We need the rotor of a small vane motor for an air drill; it also drives the first planetary stage. Measure z backwards from the front end plate's inner face.

The end plates stand 34 mm apart and have 7.7 mm holes. The cylinder's bore is 26.6 mm, its centre 2.0 mm off the rotor's axis, and the gap on the near side should be 0.05 mm. Five vanes, 1.5 mm thick and 7.1 mm high, slide in the rotor. Two 626 bearings (6 mm bore) have their inner rings at z = -9.1 to -3.1 and 36.8 to 42.8. Three 21-tooth planets, module 0.5, 25°, profile shift -0.2, run on a 7.5 mm radius at z = -24.35 to -14.65 in a fixed 51-tooth ring.

Speed is 15,000 rpm, stall torque 0.8 N m. Yearly need: 6,000.

The gap fixes the body: 2 × (13.3 - 2.0 - 0.05) = 22.5 mm. Its length is 33.92 mm, which leaves 0.04 at each end plate.

The ring and planets leave a sun of 51 - 2 × 21 = 9 teeth. Its root is only 3.45 mm across, too thin to bore and press onto a shaft, so I cut the pinion on the rotor itself. Behind the teeth a neck of 3.4 mm lets the hob run out. It is the weakest section: 0.8 N m gives 16 × 800 / (π × 3.4³) = 104 MPa in shear.

The material is 16MnCr5, turned, slit, hobbed, case-hardened and ground, since teeth and slots wear and the journals must be true to size for the bearings' press fit. The five slots are 1.6 mm wide and run right through, so a saw can pass. They stop at a radius of 4 mm, just outside the 7.5 mm hubs, which stay whole. The hubs' outer ends are the shoulders for the bearings.

CAD program (OpenSCAD, mm):

```openscad
// Rotor.

$fn = 96;
eps = 0.01;

SMALL = [6, 19, 6];
STAGE1 = [0.5, 9, 51];
SHIFT = 0.2;
BACKLASH = 0.04;
PRESSURE_ANGLE = 25;
TOPPING = 0.15;  // of a module, off the suns' tips, which leaves them a land of 0.4 module or more
PLANET_L = 9.7;
SPACER_L = 5.5;
CYLINDER_L = 34;
PLATE_L = 9;
ROTOR_D = 22.5;
END_GAP = 0.04;
HUB_D = 7.5;
WEB = 2.6;
VANES = 5;
SLOT_W = 1.6;
SLOT_ROOT = 4;
WAVE_L = 0.5;
SHIM_L = 0.2;
FLANK_STEPS = 8;

function polar(r, angle) = [r * cos(angle), r * sin(angle)];

// The involute function, in degrees.
function inv(angle) = tan(angle) * 180 / PI - angle;

// Points of the arc from a through b to c, which is shorter than a half turn.
function arc(a, b, c, steps = FLANK_STEPS) =
    let (
        u = b - a,
        v = c - a,
        centre = a + [v.y * (u * u) - u.y * (v * v), u.x * (v * v) - v.x * (u * u)] / (2 * cross(u, v)),
        from = a - centre,
        to = c - centre,
        start = atan2(from.y, from.x),
        sweep = atan2(cross(from, to), from * to)
    )
    [for (i = [0:steps]) centre + polar(norm(from), start + sweep * i / steps)];

// A wheel is [module, teeth, shift, tip diameter, root diameter].
function sun(stage) =
    let (m = stage[0], teeth = stage[1])
    [m, teeth, SHIFT, m * (teeth + 2 + 2 * SHIFT - 2 * TOPPING), m * (teeth - 2.5 + 2 * SHIFT)];

// An involute outline with a tooth on +x; the root lies inside the base circle.
module gear(wheel, backlash = BACKLASH) {
    m = wheel[0];
    teeth = wheel[1];
    shift = wheel[2];
    tip = wheel[3] / 2;
    root = wheel[4] / 2;
    base = m * teeth / 2 * cos(PRESSURE_ANGLE);
    thick = (PI / 2 + 2 * shift * tan(PRESSURE_ANGLE) - backlash / m) / teeth * 180 / PI + inv(PRESSURE_ANGLE);
    flank = [for (r = [base, (base + tip) / 2, tip]) [r, thick - inv(acos(base / r))]];
    foot = flank[0][1];
    step = 360 / teeth;

    polygon([
        for (k = [0:teeth - 1])
            let (
                at = step * k,
                up = [for (f = flank) polar(f[0], at - f[1])],
                down = [for (f = flank) polar(f[0], at + f[1])]
            )
            each concat(
                [polar(root, at - foot)],
                arc(up[0], up[1], up[2]),
                arc(down[2], down[1], down[0]),
                [polar(root, at + foot)]
            )
    ]);
}

PINION_Z = [-PLATE_L - SPACER_L - PLANET_L, -PLATE_L - SPACER_L];
ROTOR_JOURNAL = SMALL[0] + 0.005;  // k5
PINION_NECK = sun(STAGE1)[4] - 0.05;  // the hob runs out in the neck
HUB_Z = [-WEB - WAVE_L, CYLINDER_L + WEB + SHIM_L];  // the bearings are pressed against these shoulders
ROTOR = [
    [0, PINION_Z[1] - eps],  // the neck runs into the pinion
    [PINION_NECK / 2, PINION_Z[1] - eps],
    [PINION_NECK / 2, -PLATE_L],
    [ROTOR_JOURNAL / 2 - 0.45, -PLATE_L],
    [ROTOR_JOURNAL / 2, -PLATE_L + 0.45],
    [ROTOR_JOURNAL / 2, HUB_Z[0]],
    [HUB_D / 2, HUB_Z[0]],
    [HUB_D / 2, END_GAP],
    [ROTOR_D / 2, END_GAP],
    [ROTOR_D / 2, CYLINDER_L - END_GAP],
    [HUB_D / 2, CYLINDER_L - END_GAP],
    [HUB_D / 2, HUB_Z[1]],
    [ROTOR_JOURNAL / 2, HUB_Z[1]],
    [ROTOR_JOURNAL / 2, CYLINDER_L + PLATE_L - 0.3],
    [ROTOR_JOURNAL / 2 - 0.3, CYLINDER_L + PLATE_L],
    [0, CYLINDER_L + PLATE_L],
];

module rotor() {
    rotate_extrude() polygon(ROTOR);
}

module pinion() {
    translate([0, 0, PINION_Z[0]])
        linear_extrude(PLANET_L) gear(sun(STAGE1));
}

module slots() {
    for (k = [0:VANES - 1])
        rotate([0, 0, 360 / VANES * k])
            translate([SLOT_ROOT, -SLOT_W / 2, 0])
                cube([ROTOR_D, SLOT_W, CYLINDER_L]);
}

difference() {
    union() {
        rotor();
        pinion();
    }
    slots();
}
```
